- Holds one end of a servo's cover in an opening in a thin aircraft skin. Two serve each of six servos, so 720 a year.
- Datum: the opening's end edge and its middle line.
- The opening is 50.6 mm wide. The skin round it is 0.5 to 1 mm thick, and only its inner face may be used.
- The cover lies nearly flush. Two 2.2 x 9.5 mm tapping screws hold this end of it, 5.3 mm inside the edge and 18 mm each side of the middle. Their heads stand on 2.3 mm of cover.
- A linkage passes through the cover 16 mm inside the edge. Keep clear of it.
- Load: the servo pushes and pulls with 100 N, parallel to the end edge and 12 mm outside the skin. It does so 9 mm past this end's screws and 49 mm short of the other end's, so this end takes 100 x 49 / 58 = 84 N. Each screw here sees about 42 N sideways and 16 N of pull.
- The cover comes off for service.

A skin this thin can't hold a screw, so the rail is a ledge: half glued behind the skin, half showing in the opening. It is birch plywood, which bonds to the skin and grips small tapping screws through repeated removals.

Six millimetres of thickness uses almost all of the screw, since 7.2 mm of it reaches past the cover. A pull of 16 N is small for that depth.

The rail is 20 mm wide. About 10 mm lie under the skin over its 50 mm length, some 480 mm² of glue for about 84 N of side load at the linkage's end, or 0.17 MPa. The other 10 mm reach into the opening and stop well short of the linkage.

Two 1.6 mm pilot holes stand 5 mm off the rail's middle and 36 mm apart. They are drilled in a jig, so that any cover fits any rail. The outline is laser-cut with 2 mm corners. It is symmetric about its middle line, so one piece serves both ends.

The model, in build123d:

```python
"""Servo rail. x runs into the opening, whose end edge lies at x = -0.3; y runs along that edge from the middle line.
z = 0 is the middle of the thickness, and the cover lies on the +z face."""

from build123d import *

SERVO_COVER = (-14, 54, 25)
COVER_SCREWS = ((-9, 49), 18)
SERVO_RAIL = (20, 6)
Z = Vector(0, 0, 1)
CUT = Mode.SUBTRACT


def hole(at, along, d, depth, **finish):
    """A drilled hole, as the drill jig takes it."""
    return {"at": Vector(at), "along": Vector(along).normalized(), "d": d, "depth": depth, **finish}


def drill(holes):
    for d, depth in (("d", "depth"), ("ream", "depth"), ("tap", "tap_depth")):
        tools = [Solid.make_cylinder(h[d] / 2, h[depth], Plane(h["at"], z_dir=h["along"])) for h in holes if d in h]
        if tools:
            add(tools, mode=CUT)


def plate(sketch, thickness, holes=()):
    with BuildPart() as piece:
        extrude(sketch.sketch, amount=thickness / 2, both=True)
        if holes:
            drill(holes)
    return piece.part


def servo_rail_holes():
    return [hole((SERVO_RAIL[0] / 4, s * COVER_SCREWS[1], SERVO_RAIL[1] / 2), -Z, 1.6, SERVO_RAIL[1] + 1) for s in (1, -1)]


with BuildSketch() as outline:
    RectangleRounded(SERVO_RAIL[0], 2 * SERVO_COVER[2], 2)

result = plate(outline, SERVO_RAIL[1], servo_rail_holes())
```
